One bulkhead parts an aircraft's rear fuel bay from its parachute bay. Heights are from the ground, widths from the centre line, in mm. The shell's inside is 141 half wide at height 432, leaning in 1.5°, with roof at 672 and belly at 306.

Floors enter by 24 mm tenons: 4 thick at ±25, underside at height 340; 6 thick at ±35, underside at height 456. Side strips of 6 × 20 pass at 432, and bars 4 × 24 at 585. The landing-gear channel, 33 high over ±86, is bonded and screwed on (M5, ±60, height 330); landing on one wheel brings up to 1.2 kN to one half of it. The parachute's well has 1 mm walls at ±87.5, with 24 mm tongues at 612. Its 8 mm riser crosses at 649, and the lid's frame needs ±110 free above 660. Grommets for 22 mm holes sit at ±112, heights 578 and 622. Petrol may splash it. Yearly need: 30.

Most of this frame is a wall with slots in it, lightly loaded, so 4 mm plywood is enough. It is laser-cut, then sealed with epoxy against petrol.

There is no lightening window, since the frame is a barrier to splashed petrol and also the smooth front of the parachute's well. It does not hold back vapour, which passes through the 15 mm left open under the roof. The gear's load enters low down, mainly through the bond: above the channel's bend, 1,200 / (28 × 86) = 0.5 MPa.

The top is cut down to height 657 over ±112, which clears the lid's frame. A 16 mm slot with rounded corners drops to 641 in the middle, so the riser can pull out upward. The well's mortises are 3 mm wide for 1 mm tongues, so the well slides in and out easily. Notches at the edge take the strips and bars with a little room for glue.

CAD program (build123d, mm):

```python
"""Chute frame. The tank bay's rear wall, and the front wall of the parachute's well."""

import math
from build123d import *

SIDES = (1, -1)  # right, left
BOND = 0.1
PLY = 6
THICK_PLY = 9
LIGHT_PLY = 4
THIN_PLY = 1
TENON = 24
HULL_END, HULL_HALF, HULL_TOP, HULL_BOTTOM, SEAM = 1725, 143, 674, 304, 432
WALL = 2
DRAFT = 1.5
LEAN = math.tan(math.radians(DRAFT))
NOSE, NOSE_PLAN, NOSE_BELLY, NOSE_FULL = 700, 490, 320, 2.5  # lengths over which top, sides and belly fair in, and how full they are
TOP_R, BELLY_R = 35, 55
LID_HALF = 100
SILL_LAP = 10
RISER_GAP = 16
FRAME_X, FRAME_T = (250, 780, 1040, 1282, 1398, HULL_END - THICK_PLY), (PLY, LIGHT_PLY, LIGHT_PLY, PLY, LIGHT_PLY, THICK_PLY)
BAYS = [(x + thickness, behind) for x, thickness, behind in zip(FRAME_X, FRAME_T, FRAME_X[1:])]  # equipment, payload, main tank, auxiliary tank, parachute
FLOORS = ((326, PLY, 45, 80), (323, THICK_PLY, 35, 80), (318, LIGHT_PLY, 35, 25), (340, LIGHT_PLY, 25, 25), (456, PLY, 35, 80))  # of each bay: z, thickness, y of the front and of the rear tenons
DECKS = [z + thickness for z, thickness, *_ in FLOORS]
CHUTE_DECK = DECKS[-1]
TRAY_TENONS = 60
STRINGER_X, STRINGER_W = 495, 20
FRONT_WAY = (120, 560)
REAR_WAY = (112, 622)
HOSE_WAY = (112, 578)
WAY_HOLE = 22
STAY = (24, 4)
WELL_HALF = 87
WELL_TOP = 657
WELL_TONGUE_Z = 150
WING_X, WING_Z, DIHEDRAL = 1068, 562, 4
ROOT = (HULL_HALF - LEAN * (WING_Z - SEAM)) / (math.cos(math.radians(DIHEDRAL)) + LEAN * math.sin(math.radians(DIHEDRAL)))
INCIDENCE = (262, 13)
ARM_TOP = 16.4
GEAR_SCREW = (60, 24)
STRUT_Z = (110, 428)
NOSE_DECK = STRUT_Z[1] - ARM_TOP
NOSE_TRAY_Z = NOSE_DECK - THICK_PLY


def fair(x, length, fullness=2):
    return (1 - (1 - min(x / length, 1)) ** 2) ** (1 / fullness)


def half_outline(x, half, mid, high, ry, rz):
    """Side, corner, roof, corner and side of a section above mid (below it, if high is negative)."""
    up, high, pull = math.copysign(1, high), abs(high), 0.45
    poles = [(half - LEAN * z, z) for z in (0, high - rz, high - pull * rz)] + [(half - LEAN * high - f * ry, high) for f in (pull, 1)]
    p = [Vector(x, y, mid + up * z) for y, z in poles] + [Vector(x, -y, mid + up * z) for y, z in reversed(poles)]
    return [Edge.make_line(*p[:2]), Edge.make_bezier(*p[1:5]), Edge.make_line(*p[4:6]), Edge.make_bezier(*p[5:9]), Edge.make_line(*p[8:])]


def hull_edges(x, up, inset):
    """Half a section of the fuselage, inset from its outside: an oval at the nose, a round-cornered box further aft."""
    full, length, radius = (HULL_TOP - SEAM, NOSE, TOP_R) if up > 0 else (SEAM - HULL_BOTTOM, NOSE_BELLY, BELLY_R)
    x_in, full, radius, widest = x - inset, full - inset, radius - inset, HULL_HALF - inset
    half, high, boxy = widest * fair(x_in, NOSE_PLAN - inset), full * fair(x_in, length - inset, NOSE_FULL), fair(x_in, NOSE - inset, 1)
    return half_outline(x, half, SEAM, up * high, half * (0.85 + (radius / widest - 0.85) * boxy), high * (0.85 + (radius / full - 0.85) * boxy))


def on_side(side, x, z, depth=0):
    """On the upper shell's flat side, z out of it."""
    return Plane((x, side * (HULL_HALF - LEAN * (z - SEAM)), z), x_dir=(1, 0, 0), z_dir=(0, side, LEAN)).location * Pos(0, 0, -depth)


def frame_face(x):
    """The inside of the fuselage at x, laid flat as (y, z)."""
    return Plane.YZ.offset(x).to_local_coords(Face(Wire(hull_edges(x, 1, WALL + BOND) + hull_edges(x, -1, WALL + BOND))))


WING = {s: Pos(WING_X, 0, WING_Z) * Rot(s * DIHEDRAL, 0, 0) for s in SIDES}
INCIDENCE_AT = {s: WING[s] * Pos(INCIDENCE[0], s * ROOT, INCIDENCE[1]) * Rot(-90 * s, 0, 0) for s in SIDES}  # where the wing's incidence pins, which the 4 x 24 bars take, cross the fuselage's sides; z outward along the pin
STAY_AT = {s: on_side(s, INCIDENCE_AT[s].position.X, INCIDENCE_AT[s].position.Z, WALL + BOND) for s in SIDES}


def frame(index, windows, holes=()):
    """A bulkhead as (y, z), mortised for the floors before and behind it. windows: (y, z, width, height, radius); holes: (y, z, diameter)."""
    mortises = [(row[2 + (bay < index)], *row[:2]) for bay, row in enumerate(FLOORS) if index - bay in (0, 1)]
    with BuildPart() as part:
        with BuildSketch():
            add(frame_face(FRAME_X[index]))
            for y, z, high in mortises + [(TRAY_TENONS, NOSE_TRAY_Z, THICK_PLY)] * (index == 0):
                with Locations(*[(s * y, z + high / 2) for s in SIDES]):
                    Rectangle(TENON + 2 * BOND, high + (4 if FRAME_T[index] > high else 2) * BOND, mode=Mode.SUBTRACT)
            if STRINGER_X < FRAME_X[index] < FRAME_X[-1]:
                with Locations(*[(s * (HULL_HALF - WALL), SEAM) for s in SIDES]):
                    Rectangle(2 * (PLY + 0.4), STRINGER_W + 2 * BOND, mode=Mode.SUBTRACT)
            if BAYS[3][0] - PLY <= FRAME_X[index] < BAYS[4][0]:
                with Locations(*[Pos(STAY_AT[s].position.Y, STAY_AT[s].position.Z) * Rot(0, 0, s * DRAFT) for s in SIDES]):
                    Rectangle(2 * (STAY[1] + BOND), STAY[0] + BOND, mode=Mode.SUBTRACT)
            for y, z, width, high, radius in windows:
                with Locations((y, z)):
                    RectangleRounded(width, high, radius, mode=Mode.SUBTRACT) if radius else Rectangle(width, high, mode=Mode.SUBTRACT)
            for y, z, d in holes:
                with Locations((y, z)):
                    Circle(d / 2, mode=Mode.SUBTRACT)
        extrude(amount=FRAME_T[index])
    return part.part


def cut_down(half, z, radius=0):
    """A window that is open at the top."""
    return 0, z + 200, 2 * half, 400, radius


GEAR_SCREWS = [(s * GEAR_SCREW[0], HULL_BOTTOM + WALL + GEAR_SCREW[1]) for s in SIDES]
WAYS = {index: [(s * y, z) for y, z in ways for s in SIDES] for index, ways in ((2, [FRONT_WAY]), (4, [REAR_WAY, HOSE_WAY]))}

mortises = [(s * (WELL_HALF - THIN_PLY / 2 + BOND), CHUTE_DECK + WELL_TONGUE_Z, 3 * THIN_PLY, TENON + 4 * BOND, 0) for s in SIDES]
windows = [cut_down(LID_HALF + SILL_LAP + 2, WELL_TOP), cut_down(RISER_GAP / 2, WELL_TOP - RISER_GAP, 7), *mortises]

result = frame(4, windows, [*((y, z, 5.5) for y, z in GEAR_SCREWS), *((y, z, WAY_HOLE) for y, z in WAYS[4])])
```
